For a rental car's steering servo we need the arm that turns shaft rotation into a push on the steering link, 5,000 a year. The shaft ends in a 25-tooth spline, 5.9 mm across with 90° V grooves down to 5.32 mm, 4 mm long from its tip and tapped M3 on its axis; measured from that tip, the servo's top lies 4.3 mm below and the car leaves 5.5 mm above. Links bolt on with M3 at 20 or 24 mm from the axis, and a kerb knock pushes sideways with 80 N at the outer one, anywhere in 180° of swing. The arm must sit on the spline without play and come off often for servicing, in mud and water.

A plain push-on socket tends to keep some play, so this one clamps. Clamp threads that are opened often would soon strip in plastic, so I mill the horn from 6061-T6 and anodise it.

A 1.2 mm slit runs through the whole 14.6 mm hub and ends in a 2.8 mm relief hole in the arm. That leaves two jaws, and an M2 screw on each side of the shaft closes them. The screw heads sit in notches milled from below.

The broached socket is 3.3 mm deep with 0.015 mm of play before clamping, and its underside clears the servo by 1 mm. Above it, a 1.4 mm web and a recess take an M3 centre screw.

The arm is 4.2 mm thick and tapers from 7 to 6.4 mm. At the relief hole, 15 mm from the load, 1,200 N·mm gives about 40 MPa, which leaves room for the hole's stress peak and for the jaw beside it that a screw notch thins. A pad under the link holes brings their M3 threads to the full 6 mm.

The model, in CadQuery:

```python
"""Horn. The origin is on the shaft's axis at the horn's underside, 3.3 mm below the shaft's tip; +z points away from the servo, and the arm toward -y."""

import math
import cadquery as cq

lead_in = 0.2
screw_hole_d = 2.2
spline_teeth = 25
spline_d = 5.9
spline_root_d = 5.32
horn_h, hub_d, arm_t, arm_root_w, arm_tip_w, arm_blend = 6.0, 14.6, 4.2, 7.0, 6.4, 4.0
link_holes, link_boss_d, link_boss_blend = [(0, -20), (0, -24)], 5.4, 1.0  # M3, for ball links
recess_d, recess_h, centre_hole_d = 8.2, 1.3, 3.2
socket_h, socket_pilot_d, socket_mouth_d, socket_mouth_h, spline_play = 3.3, 5.5, 6.0, 0.3, 0.015
slit_w, relief_d, relief_y = 1.2, 2.8, -9.0
clamp_y, clamp_z, clamp_seat, notch_w, notch_h, notch_r = 4.9, 2.2, 2.5, 5.8, 4.2, 1.0


def cylinder(d, z0, z1, x=0.0, y=0.0):
    return cq.Workplane("XY", origin=(x, y, z0)).circle(d / 2).extrude(z1 - z0)


def spline_groove(root_r):
    """One V groove, on +x."""
    return (
        cq.Workplane("XY")
        .polyline([(root_r, 0), (root_r + 0.34, -0.34), (root_r + 0.34, 0.34)])
        .close()
        .extrude(socket_h)
        .val()
    )


def horn_socket():
    groove = spline_groove(spline_root_d / 2 + spline_play * math.sqrt(2))
    grooves = cq.Compound.makeCompound(
        [groove.rotate((0, 0, 0), (0, 0, 1), (i + 0.5) * 360 / spline_teeth) for i in range(spline_teeth)]
    )
    return (
        cylinder(spline_d + 2 * spline_play, 0, socket_h)
        .cut(grooves)
        .union(cylinder(socket_pilot_d, 0, socket_h))
    )


def horn_arm():
    tip_y = link_holes[-1][1]
    return (
        cq.Workplane("XY", origin=(0, 0, horn_h - arm_t))
        .moveTo(-arm_root_w / 2, 0)
        .lineTo(-arm_tip_w / 2, tip_y)
        .threePointArc((0, tip_y - arm_tip_w / 2), (arm_tip_w / 2, tip_y))
        .lineTo(arm_root_w / 2, 0)
        .close()
        .extrude(arm_t)
        .union(cylinder(hub_d, horn_h - arm_t, horn_h))
        .edges("|Z")
        .filter(lambda e: tip_y + 1 < e.Center().y < -1)
        .fillet(arm_blend)
        .faces(">Z")
        .edges()
        .chamfer(lead_in)
    )


def link_boss():
    (x0, y0), (x1, y1) = link_holes
    return (
        cylinder(link_boss_d, 0, horn_h - arm_t, x0, y0)
        .union(cylinder(link_boss_d, 0, horn_h - arm_t, x1, y1))
        .edges("|Z")
        .filter(lambda e: y1 + 1 < e.Center().y < y0 - 1)
        .fillet(link_boss_blend)
    )


def notches():
    """Room for the heads of the two clamp screws, which face opposite ways."""
    return (
        cq.Workplane("XY")
        .pushPoints([(s * (clamp_seat + hub_d / 4), s * clamp_y) for s in (-1, 1)])
        .rect(hub_d / 2, notch_w)
        .extrude(notch_h)
        .edges("|Z")
        .fillet(notch_r)
    )


horn = (
    horn_arm()
    .union(cylinder(hub_d, 0, horn_h - arm_t))
    .union(link_boss())
    .cut(notches())
    .cut(cylinder(recess_d, horn_h - recess_h, horn_h))
)
horn = (
    horn.faces(">Z")
    .edges("%CIRCLE")
    .filter(lambda e: abs(2 * e.radius() - recess_d) < 1e-3)
    .chamfer(lead_in)
    .cut(cylinder(centre_hole_d, 0, horn_h))
)
horn = (
    horn.faces(">Z")
    .workplane(origin=(0, 0, horn_h))
    .pushPoints(link_holes)
    .cskHole(3.0, 3.4, 90)
    .faces(">Z")
    .workplane(origin=(0, 0, horn_h))
    .pushPoints([(0, relief_y)])
    .cskHole(relief_d, relief_d + 2 * lead_in, 90)
)
horn = (
    horn.cut(horn_socket())
    .cut(cylinder(socket_mouth_d, 0, socket_mouth_h))
    .cut(
        cq.Workplane("XY", origin=(0, relief_y, 0))
        .box(slit_w, 2 * hub_d, horn_h, centered=(True, False, False))
    )
)
# Each clamp screw clears the near half and is tapped M2 in the far one
for s in (-1, 1):
    axis = cq.Workplane("YZ", origin=(0, s * clamp_y, clamp_z))
    hole = axis.circle(screw_hole_d / 2).extrude(s * clamp_seat)
    thread = cq.Workplane("YZ", origin=(0, s * clamp_y, clamp_z)).circle(1.0).extrude(-s * hub_d)
    horn = horn.cut(hole).cut(thread)

result = horn
```
